The last arm of a demolition robot is a welded box, and this is its underside. Take the knuckle pin as origin, x toward the tool and z up. Two side plates, 9.53 mm thick, stand 111 apart; at x = 340 they reach from z = -76 to 52. The top plate is 7.94 thick and fills the gap between them; its underside lies at z = 35, from x = 45 on. Hubs of 66 cross the box at the origin, at (747, 9) and at (858, 0). Below, a cylinder's eye of 35 radius turns about (179, -181). With that cylinder pushing at stall and the arm's end caught at (858, 0), the box bends with 19 kN m at x = 340. The breaker adds shock. The joints are welded, and 150 are made a year.

The underside works as a flange, so it should lie as low as the side plates allow. I run it from (120, -82) to (812, -42), tapering with the load. From x = 330 on that is just inside their lower edges; nearer the knuckle the sides reach further down to carry the cylinder's pin, and the plate stays above its eye. Near the knuckle it turns up to (42, 30), where its inner edge ends half a millimetre under the top plate, and closes off that end.

One bend of 12 mm inside radius makes both flats from a single strip, where two plates would put a cross weld in a flange that sees shock.

It is S355, 7.94 thick, laser-cut 111 wide, the whole gap between the sides, so it is tacked to one side before the other closes on it. At x = 340 the box has a second moment of about 8 x 10⁶ mm⁴, so 19 kN m put about 135 MPa in this plate. It passes the cylinder's eye with more than 60 mm to spare and stays clear of all three hubs.

The part in CadQuery (millimetres):

```python
"""Arm 3 belly."""

import cadquery as cq

T8 = 7.94
T10 = 9.53
ARM_HALF = 65  # from the arm's middle to the outside of a side plate
ARM_IN = ARM_HALF - T10
BEND = 12  # inside radius

# the underside of the web, as (x, z)
start, corner, end = cq.Vector(42, 30), cq.Vector(120, -82), cq.Vector(812, -42)

# the ways from the two flats into the sheet
up = cq.Vector(0, 0, 1)
n1 = up.cross(corner - start).normalized()
n2 = up.cross(end - corner).normalized()
inner = corner + (n1 + n2) * (T8 / (1 + n1.dot(n2)))

web = (
    cq.Workplane("XZ")
    .polyline([start, corner, end, end + n2 * T8, inner, start + n1 * T8])
    .close()
    .extrude(ARM_IN, both=True)
)

# the bend
web = (
    web.edges("|Y")
    .edges(cq.selectors.NearestToPointSelector((corner.x, 0, corner.y)))
    .fillet(BEND + T8)
)
web = (
    web.edges("|Y")
    .edges(cq.selectors.NearestToPointSelector((inner.x, 0, inner.y)))
    .fillet(BEND)
)

result = web
```
